This is the platform of a small indoor tracked robot: it joins four wheel brackets below and carries a 1 kg equipment tray with bare electronics on top. From its centre, the brackets take M3 screws from below at x = ±53.5 and ±66.5, y = ±60 and ±90 mm; their flanges span x = 48.5 to 72.5 and y = 55 to 95 mm on each corner. The tray needs M3 clearance holes at (±37, ±80). A socket holder at (0, -60) and (0, -30), and cable clips at (53.5, -30) and (0, 60), are screwed on from below with nothing standing out above. A hard landing puts 60 N upward on one wheel at x = 111.5, which pulls 77 N on each of that bracket's two inner screws. The tracks begin at x = ±99. Spare M3 holes for accessories are welcome, weight should stay low, and 2,000 are needed a year.

Bare electronics and low weight point to an insulating sheet. Phenolic laminate, 4 mm thick, weighs about 150 g at 145 × 190 mm, an outline that just covers the bracket flanges.

Screws from below are simplest if the deck itself is the nut. Twenty holes are tapped M3, with eight turns of thread each. The 77 N pull, spread over half the thread's cylinder (π × 3 × 4 / 2 = 19 mm²), gives 4 MPa of shear. Bending at the inner screws is 60 × 58 mm over a 40 mm strip less two holes, or 38 MPa.

Seventeen plain holes of 3.2 mm remain: four for the tray, the rest for accessories.

A router drills, taps and cuts the outline in one set-up, so all holes share one datum. The part stays flat, with square corners and no work on its underside.

CAD program (CadQuery, mm):

```python
"""Deck."""

import cadquery as cq

WHEELBASE = 150
M3 = 3
DECK_W, DECK_L, DECK_T = 145, 190, 4
BOLT_ROWS_X = (53.5, 66.5)
BOLT_PITCH_Y = 30
SPARE_D = 3.2  # free holes for the buyer's M3 screws
SPARE_PITCH, SPARE_MIDDLE_COUNT = 30, 5
SPARE_WAIST_X = 45
SPARE_END_X, SPARE_END_Y = 37, 80
SPARE_REAR_X = 11
SIDES = (1, -1)
BOLT_HOLES = [(side * x, end * WHEELBASE / 2 + row * BOLT_PITCH_Y / 2) for end in SIDES for side in SIDES for x in BOLT_ROWS_X for row in SIDES]
HOLDER_HOLES = [(0, -2 * SPARE_PITCH), (0, -SPARE_PITCH)]
CLIP_HOLES = [(BOLT_ROWS_X[0], -SPARE_PITCH), (0, 2 * SPARE_PITCH)]
TAPPED_HOLES = [*BOLT_HOLES, *HOLDER_HOLES, *CLIP_HOLES]
HOLE_PATTERN = [
    *[(0, SPARE_PITCH * (k - SPARE_MIDDLE_COUNT // 2)) for k in range(SPARE_MIDDLE_COUNT)],
    *[(side * SPARE_WAIST_X, 0) for side in SIDES],
    *[(side * x, end * SPARE_PITCH) for side in SIDES for end in SIDES for x in BOLT_ROWS_X],
    *[(side * SPARE_END_X, end * SPARE_END_Y) for side in SIDES for end in SIDES],
    *[(side * SPARE_REAR_X, SPARE_END_Y) for side in SIDES],
]
SPARE_HOLES = [hole for hole in HOLE_PATTERN if hole not in TAPPED_HOLES]

deck = (
    cq.Workplane("XY")
    .rect(DECK_W, DECK_L)
    .extrude(-DECK_T)
    .pushPoints(TAPPED_HOLES)
    .hole(M3)
    .pushPoints(SPARE_HOLES)
    .hole(SPARE_D)
)

result = deck
```
